A 120 mm long stator core for a four-pole servo motor is built from identical sheets, about 350,000 a year. About the motor's axis, the rotor is 59 mm across and puts 0.41 T into the gap at 100 Hz; twelve coils of 88 turns of 0.75 mm wire, each spanning 75 degrees, are drawn in from the bore with one side to a slot, evenly spaced. The core sits in an aluminium housing bored 108.0 mm that must grip it cold, and two 4 mm pins at 315 degrees reach in to radius 52.2 mm to take 15 Nm when the housing is hot.

At this number a progressive die pays, so the sheet is stamped from 0.5 mm M400-50A. Thin silicon steel keeps eddy losses low at 100 Hz.

The bore is 60 mm, which leaves 0.5 mm of air. Twelve coils have 24 sides, hence 24 slots. The teeth are parallel and 2.6 mm wide: they gather 7.85 mm of gap each, so they run at 0.41 × 7.85 / 2.6 = 1.24 T, short of saturation. Slots end round at radius 46 mm and leave an 8 mm rim for the return flux. Each has about 98 mm² for 39 mm² of copper and its insulation. The 2.2 mm mouth lets the wires in.

The outside is 108.1 mm, for 0.1 mm of shrink in the housing. Four grooves of 2 mm radius in the rim take weld seams below the surface. A notch 4.1 mm wide, with its floor at radius 52 mm, receives the pins.

CAD program (CadQuery, mm):

```python
"""Lamination."""

import math
import cadquery as cq

STATOR_D, STATOR_BORE, SHRINK = 108, 60, 0.1
SHEET_T = 0.5
SLOTS, TOOTH_W, SLOT_MOUTH, TIP_H, SLOT_FROM, SLOT_TO = 24, 2.6, 2.2, 0.8, 31.8, 46
SLOT_ANGLE = 360 / SLOTS
WELD_GROOVES, WELD_GROOVE_R = 4, 2
PIN_D = 4
PIN_L = 6
PIN_PLAY = 0.1
PIN_ANGLE = 315
NOTCH_FLOOR = 52


def slot_half_width(x):
    half = math.radians(SLOT_ANGLE / 2)
    return x * math.tan(half) - TOOTH_W / 2 / math.cos(half)


def slot_punch():
    """A slot along +X between parallel teeth, with its mouth between the tooth tips and a round bottom."""
    half = math.radians(SLOT_ANGLE / 2)
    centre = (SLOT_TO + TOOTH_W / 2) / (1 + math.sin(half))
    r = SLOT_TO - centre
    x, y = centre - r * math.sin(half), r * math.cos(half)
    mouth, root, w = SLOT_MOUTH / 2, STATOR_BORE / 2 + TIP_H, slot_half_width(SLOT_FROM)
    return (
        cq.Workplane("XY")
        .moveTo(root - 2, -mouth)
        .lineTo(root, -mouth)
        .lineTo(SLOT_FROM, -w)
        .lineTo(x, -y)
        .threePointArc((centre + r, 0), (x, y))
        .lineTo(SLOT_FROM, w)
        .lineTo(root, mouth)
        .lineTo(root - 2, mouth)
        .close()
        .extrude(SHEET_T)
    )


def lamination_blank():
    """The sheet's rim, with the grooves that take the stack's weld seams and the notch for the housing's pins."""
    notch = (
        cq.Workplane("XY")
        .box(PIN_L, PIN_D + PIN_PLAY, SHEET_T, centered=(True, True, False))
        .edges("|Z")
        .fillet(0.3)
        .translate((NOTCH_FLOOR + PIN_L / 2, 0, 0))
        .rotate((0, 0, 0), (0, 0, 1), PIN_ANGLE)
    )
    grooves = (
        cq.Workplane("XY")
        .polarArray(STATOR_D / 2, 0, 360, WELD_GROOVES)
        .circle(WELD_GROOVE_R)
        .extrude(SHEET_T)
    )
    return (
        cq.Workplane("XY")
        .circle((STATOR_D + SHRINK) / 2)
        .circle(STATOR_BORE / 2)
        .extrude(SHEET_T)
        .cut(grooves)
        .cut(notch)
    )


punch = slot_punch().val()
slots = (
    cq.Workplane("XY")
    .polarArray(0, SLOT_ANGLE / 2, 360, SLOTS)
    .eachpoint(lambda loc: punch.moved(loc))
)

result = lamination_blank().cut(slots)
```
